The door of an outdoor electrical case hangs on two upright 5 mm pins and must lift off them. This is the door's half of each hinge. It lies against the inside of the door's side flange, whose face is 5.1 from the pin's axis. Two M6 screws come through that flange from outside, 11 in front of the axis and 28 apart in height; no spanner reaches behind. The door's bend starts 26 in front of the axis. The door weighs 60 N, with its centre 341 from the pins, and the hinges are 237 apart. Make 600 a year, for corrosive air.

The door's weight puts 60 × 341/237 = 86 N sideways on each hinge. That is little, so a rolled knuckle will do and no welded tube is needed. The leaf is 316 sheet, 2.5 thick and 48 high, laser cut and curled through 290° to a bore of 5.2 on the 5 pin. The knuckle's outside radius is 2.6 + 2.5 = 5.1, so the flat runs straight off it onto the flange without a joggle.

Two 8.7 holes take clinch nuts, which gives the screws their threads from behind. The flat ends 20 from the axis. That leaves 9 beyond the nuts' centres for clinching and stays 6 short of the door's bend. Above and below, the nuts have 10 to the edge.

CAD program (OpenSCAD, mm):

```openscad
// Door leaf.

$fn = 96;
eps = 0.01;

LEAF_T = 2.5;
LEAF_H = 48;
LEAF_L = 20;
KNUCKLE_BORE = 5.2;
KNUCKLE_CURL = 290;
KNUCKLE_R = KNUCKLE_BORE / 2 + LEAF_T;
HINGE_X = 426;
HINGE_SCREW_X = 437;
HINGE_SCREW_PITCH = 28;
CLINCH_HOLE = 8.7;
SIDES = [-1, 1];

LEAF_SCREWS = [for (end = SIDES) [HINGE_SCREW_X - HINGE_X, (LEAF_H + end * HINGE_SCREW_PITCH) / 2]];

// Points on an arc about the origin, from angle a0 to a1.
function arc(r, a0, a1) =
    let (n = ceil($fn * abs(a1 - a0) / 360))
    [for (i = [0 : n]) let (a = a0 + (a1 - a0) * i / n) r * [cos(a), sin(a)]];

// The flat leaf and its curled knuckle, seen along the hinge pin.
module leaf_profile() {
    polygon(concat(
        arc(KNUCKLE_R, 270 - KNUCKLE_CURL, 270),
        [[LEAF_L, -KNUCKLE_R], [LEAF_L, -KNUCKLE_BORE / 2]],
        arc(KNUCKLE_BORE / 2, 270, 270 - KNUCKLE_CURL)
    ));
}

difference() {
    linear_extrude(LEAF_H) leaf_profile();
    for (p = LEAF_SCREWS)
        translate([p[0], -KNUCKLE_R - eps, p[1]])
            rotate([-90, 0, 0])
                cylinder(d = CLINCH_HOLE, h = LEAF_T + 2 * eps);
}
```
